A floor-tag reader hangs under a tug's bay from a bracket fixed to one upright steel wall. Taking distances from that wall's face and heights from the floor, the reader is 82 mm square and 36.5 mm deep, weighs 0.26 kg, has its centre 57 mm out and its top at 92 mm, and is held by four M4 screws from below, 66 mm apart each way; the wall has 4.5 mm holes 79 mm up, 57 mm either side of the middle, with screws entering from its far side. A floor plate at 100 mm closes the space above. The tug runs indoors over joints in the floor, and 400 brackets are made a year.

Wall and reader stand at right angles, so one bend does the job: an angle of 3 mm steel, laser cut, bent to a 3 mm inside radius and zinc plated. The reader's weight bends it with only 0.26 × 9.81 × 0.057 = 0.15 N·m, and the thickness is there for stiffness over floor joints.

The level plate lies from 92 to 95 mm. Clinch nuts on top add 2 mm, which still leaves 3 mm under the floor plate; ordinary nuts could not be held in that gap.

The upright flange, 130 mm wide, reaches down to 69 mm and has clinch nuts too, since its screws come through the wall from the far side. From the flange the plate narrows to the reader's own 82 mm and ends at its far edge.

The model, in OpenSCAD:

```openscad
// Reader bracket.
//
// The wall's face is at x = 730 and its far side at SLOT_X; the reader lies toward smaller x. z = 0 is the floor.

$fn = 96;

SHEET_T = 3;
BEND_R = 3;
SLOT_X = 733;
BAY_FLOOR_Z = 100;
READER_X = 673;
READER = 82;
READER_PITCH = 66;
READER_Z = 92;
READER_SCREWS = [[-57, 79], [57, 79]];
CLINCH_HOLE = 5.4;

flange = SLOT_X - SHEET_T;
wide = READER_SCREWS[1][0] + 8;
eps = 0.01;

function arc(centre, r, from, to, steps = $fn / 4) =
    [for (i = [0 : steps])
        let (a = from + (to - from) * i / steps)
        centre + r * [cos(a), sin(a)]];

// A hole down from a face at z = 0.
module drilled(d, depth) {
    translate([0, 0, -depth - eps])
        cylinder(d = d, h = depth + 2 * eps);
}

// The section of bent sheet: x across, z up.
module bent(x_end, z_end, x_face, z_face, t = SHEET_T, r = BEND_R) {
    centre = [x_face - t - r, z_face - t - r];
    polygon(concat(
        [[x_end, z_face]],
        arc(centre, r + t, 90, 0),
        [[x_face, z_end], [x_face - t, z_end]],
        arc(centre, r, 0, 90),
        [[x_end, z_face - t]]
    ));
}

// Narrows from the flange to the reader's width.
module outline() {
    corners = [
        [READER_X - READER / 2, READER / 2],
        [READER_X, READER / 2],
        [flange - 15, wide],
        [flange, wide]
    ];
    polygon(concat(
        [for (p = corners) [p[0], -p[1]]],
        [for (i = [len(corners) - 1 : -1 : 0]) corners[i]]
    ));
}

difference() {
    intersection() {
        rotate([90, 0, 0])
            linear_extrude(height = 2 * wide, center = true)
                bent(READER_X - READER / 2, READER_SCREWS[0][1] - 10,
                     flange, READER_Z + SHEET_T);
        linear_extrude(height = BAY_FLOOR_Z)
            outline();
    }

    for (p = READER_SCREWS)
        translate([flange, p[0], p[1]])
            rotate([0, 90, 0])
                drilled(CLINCH_HOLE, SHEET_T);

    for (i = [-1, 1], j = [-1, 1])
        translate([READER_X + i * READER_PITCH / 2, j * READER_PITCH / 2, READER_Z + SHEET_T])
            drilled(CLINCH_HOLE, SHEET_T);
}
```
